Cabinets of up to 460 × 1505 mm and 30 kg stand on this turning table while a robot paints them, and may be set down on one end first. Its hub has a Ø124 face with a central pin of Ø16 × 6 mm, four M8 threads on Ø96 for the table and four on Ø34 for the work's fixture, both sets lined up with the table's sides. An earthing brush presses on the underside at 74 mm radius. The table rides at the end of a long beam, so it should weigh under 25 kg and swing within 800 mm of its axis; 400 a year.

The brush needs a metal surface, and the weight limit rules out steel: this plate would weigh 62.5 kg in steel, but weighs 21.5 kg in 6061-T6. It is laser-cut, 610 × 1370 × 9.53 mm. The longest work overhangs it by 68 mm at each end. The table's corners swing at 750 mm, and the work's at 787 mm.

The hard case is 300 N on one end, 623 mm from the hub's edge. If only a strip as wide as the hub worked, it would carry 187,000 / 1,877 = 100 MPa, well below yield. The end does sink by 8 mm or more while the work is being set down.

Countersunk M8 screws leave the top flat. A Ø16.4 hole drops over the hub's pin, and four Ø9 holes let the fixture's screws through. The middle and the brush's track stay unpainted.

CAD program (FreeCAD, mm):

```python
"""Table."""

import math
import FreeCAD as App
import Part
from FreeCAD import Vector

CLEARANCE = {3: 3.4, 4: 4.5, 5: 5.5, 6: 6.6, 8: 9, 10: 11, 12: 13.5, 16: 17.5}


def polar(r, angle):
    return r * math.cos(math.radians(angle)), r * math.sin(math.radians(angle))


def ring(d, count, start=0):
    return [polar(d / 2, start + 360 * k / count) for k in range(count)]


class Bolts:
    """A set of screws."""

    def __init__(self, spots, m):
        self.spots = spots
        self.m = m


HUB_PIN = (16, 6)
TABLE_L, TABLE_W, TABLE_T, TABLE_R = 610, 1370, 9.53, 3
TABLE_BOLTS = Bolts(ring(96, 4), 8)
FIXTURE_HOLES = Bolts(ring(34, 4), 8)  # for the work's fixture, which bears on the table's bare middle


def plate(length, width, thickness, r, *holes):
    """A flat piece; holes are (diameter, spots)."""
    piece = Part.makeBox(length, width, thickness, Vector(-length / 2, -width / 2, 0))
    corners = [e for e in piece.Edges if e.BoundBox.ZLength > thickness / 2]
    piece = piece.makeFillet(r, corners)
    drills = [Part.makeCylinder(d / 2, thickness, Vector(x, y, 0)) for d, spots in holes for x, y in spots]
    return piece.cut(drills)


def passing(bolts):
    return CLEARANCE[bolts.m], bolts.spots


TABLE_SINK = 2.24 * TABLE_BOLTS.m

table = plate(TABLE_L, TABLE_W, TABLE_T, TABLE_R,
              (HUB_PIN[0] + 0.4, [(0, 0)]), passing(FIXTURE_HOLES), passing(TABLE_BOLTS))
# 90 degree countersinks
sinks = [Part.makeCone(TABLE_SINK / 2, 0, TABLE_SINK / 2, Vector(x, y, TABLE_T), Vector(0, 0, -1))
         for x, y in TABLE_BOLTS.spots]
table = table.cut(sinks)

result = table
Part.show(result)
```
